- Front disc of a fan wheel 355 across: leads the air from a fixed ring into six blades and ties the blades together.
- z 0 is the rear disc's face; z rises towards the inlet.
- Fixed ring: 225 outside at its end, which lies at z 136. The wheel should overlap it by 3 with 2 to 3 of radial clearance.
- Blades, 60° apart, the first turned by −11°: 1.9 thick, concave face near the top through x, y = 5, 97; −45, 106.4; −110, 93.3; −165, 61.5.
- Blade tops: outside radius 139 on a cone that falls by 12° outward and, carried inward, would meet radius 115 at z 103; inside radius 139 they rise from it along a 30 mm radius to z 110 and go no higher. Tabs 9.5 long at x −113 and −146, to be upset.
- A 4 mm balance rivet goes in at radius 162.
- Each blade pulls outward with about half of 335 N at 1,590 rpm.
- Damp air; 20,000 a year.

The air has to turn from axial to radial without a sharp edge, and the ring fixes where it comes in. A neck of 230 bore reaches z 139, so it overlaps the ring by 3 with 2.5 clear all round. A 30 mm radius leads from the neck into the 12° cone, and the blades rest on both.

A shape this deep in 20,000 a year suits drawing. A round blank of 5052-H32, 1.21 thick, is drawn as a closed cup, and the mouth is then trimmed open. The edge is turned up by 5.5 above the sheet, which stiffens the rim.

The twelve slots, 9.8 × 2.4, are pierced after forming, as drawing would pull them out of place. They leave the tabs 0.3 of play along the blade. The 4.1 hole for the rivet is drilled last, at the angle that the balancing machine gives. There is also a 3.5 index hole.

The model, in FreeCAD:

```python
"""Shroud."""

import math
import FreeCAD as App
import Part
from FreeCAD import Vector

WHEEL_R, SHROUD_SHEET, BLADE_SHEET = 177.5, 1.21, 1.9
LIP_H, LIP_BEND = 5.5, 2.5
INLET_R, INLET_Z = 115, 139
FLARE_R, FLARE_Z, SHROUD_SLOPE = 30, 103, 12  # neck and cone meet at FLARE_Z, rounded with FLARE_R
INDEX_HOLE, INDEX_AT = 3.5, (167.5, 232)  # radius, angle
RIVET_HOLE, RIVET_AT = 4.1, (162, 53)  # the balance rivet; its angle differs from fan to fan
BLADES, BLADE_ANGLE, BLADE_H = 6, -11, 110
CAMBER_Z = (-10, 120)
CAMBER = [(50, 58.5, 65.5), (5, 86.5, 99.5), (-45, 99.5, 108), (-110, 92.5, 93.5), (-165, 61.5, 61.5)]  # x, then y at both heights
TOP_TABS = (-113, -146)
TOP_SLOT_L = 9.8
SLOT_W = 2.4


def polar(r, angle, z=0):
    return Vector(r * math.cos(math.radians(angle)), r * math.sin(math.radians(angle)), z)


def drawn(corners, thickness):
    """A round sheet: its underside runs outward through corners (r, z), with (r, z, radius) at each bend."""
    points = [Vector(c[0], 0, c[1]) for c in corners]

    def side(out):
        """The edges of the sheet's face that lies `out` above the underside."""
        first = (points[1] - points[0]).normalize()
        last = (points[-1] - points[-2]).normalize()
        at = points[0] + Vector(-first.z, 0, first.x) * out
        end = points[-1] + Vector(-last.z, 0, last.x) * out
        edges = []
        for i in range(1, len(points) - 1):
            corner, radius = points[i], corners[i][2]
            back = (points[i - 1] - corner).normalize()
            ahead = (points[i + 1] - corner).normalize()
            middle = (back + ahead).normalize()
            half = back.getAngle(ahead) / 2
            centre = corner + middle * (radius / math.sin(half))
            tangent = radius / math.tan(half)
            spokes = [corner + back * tangent - centre, corner - centre, corner + ahead * tangent - centre]
            bend = [centre + spoke.normalize() * (radius - out) for spoke in spokes]
            edges += [Part.LineSegment(at, bend[0]).toShape(), Part.Arc(*bend).toShape()]
            at = bend[2]
        return edges + [Part.LineSegment(at, end).toShape()]

    under, top = side(0), side(thickness)
    ends = [
        Part.LineSegment(under[i].Vertexes[i].Point, top[i].Vertexes[i].Point).toShape()
        for i in (0, -1)
    ]
    profile = Part.Wire(Part.sortEdges(under + top + ends)[0])
    return Part.Face(profile).revolve(Vector(0, 0, 0), Vector(0, 0, 1), 360)


def shroud_z(r):
    """Height of the shroud's underside."""
    slope = math.radians(SHROUD_SLOPE)
    if r < INLET_R + FLARE_R * (1 - math.sin(slope)):
        centre = FLARE_Z + FLARE_R * math.tan(math.pi / 4 - slope / 2)
        return centre - math.sqrt(FLARE_R**2 - (INLET_R + FLARE_R - r) ** 2)
    return FLARE_Z - (r - INLET_R) * math.tan(slope)


def on_shroud(r, angle, along=None):
    """The placement that touches the shroud's top face there, z outward."""
    slope = math.radians(SHROUD_SLOPE)
    normal = polar(math.sin(slope), angle, math.cos(slope))
    at = polar(r, angle, shroud_z(r) + SHROUD_SHEET / normal.z)
    along = along or polar(1, angle)
    along = along - normal * along.dot(normal)
    return App.Placement(at, App.Rotation(along, normal.cross(along), normal, "ZXY"))


def camber_surface():
    edges = []
    for k, z in enumerate(CAMBER_Z, 1):
        curve = Part.BSplineCurve()
        curve.interpolate([Vector(row[0], row[k], z) for row in CAMBER])
        edges.append(curve.toShape())
    return Part.makeRuledSurface(*edges).Surface


BLADE_FACE = camber_surface()


def on_blade(x, z, out=0):
    """The point that lies `out` beyond the blade's concave face."""
    line = Part.LineSegment(Vector(x, 0, z), Vector(x, 200, z))
    hit = line.intersectCS(BLADE_FACE)[0][0]
    at = Vector(hit.X, hit.Y, hit.Z)
    normal = BLADE_FACE.normal(*BLADE_FACE.parameter(at))
    return at + normal * (math.copysign(1, normal.y) * out)


def tab_place(x):
    """Where the tab at x comes out of the shroud: x along the blade, z away from it."""
    z = shroud_z(math.hypot(x, on_blade(x, BLADE_H).y))
    at, along = on_blade(x, z, BLADE_SHEET / 2), on_blade(x + 1, z) - on_blade(x - 1, z)
    return on_shroud(math.hypot(at.x, at.y), math.degrees(math.atan2(at.y, at.x)), along)


def slot_places(tabs):
    places = [tab_place(x) for x in tabs]
    turns = [
        App.Placement(Vector(0, 0, 0), App.Rotation(Vector(0, 0, 1), BLADE_ANGLE + 360 / BLADES * i))
        for i in range(BLADES)
    ]
    return [turn * place for turn in turns for place in places]


SHROUD_LINE = [
    (INLET_R, INLET_Z),
    (INLET_R, FLARE_Z, FLARE_R),
    (WHEEL_R, shroud_z(WHEEL_R), LIP_BEND + SHROUD_SHEET),
    (WHEEL_R, shroud_z(WHEEL_R) + SHROUD_SHEET + LIP_H),
]

shroud = drawn(SHROUD_LINE, SHROUD_SHEET)

depth = 4 * SHROUD_SHEET
slot = Part.makeBox(TOP_SLOT_L, SLOT_W, depth, Vector(-TOP_SLOT_L / 2, -SLOT_W / 2, -depth / 2))
cuts = [slot.transformed(place.toMatrix()) for place in slot_places(TOP_TABS)]
for d, at in ((INDEX_HOLE, INDEX_AT), (RIVET_HOLE, RIVET_AT)):
    hole = Part.makeCylinder(d / 2, depth, Vector(0, 0, -depth / 2))
    cuts.append(hole.transformed(on_shroud(*at).toMatrix()))

result = shroud.cut(cuts)
Part.show(result)
```
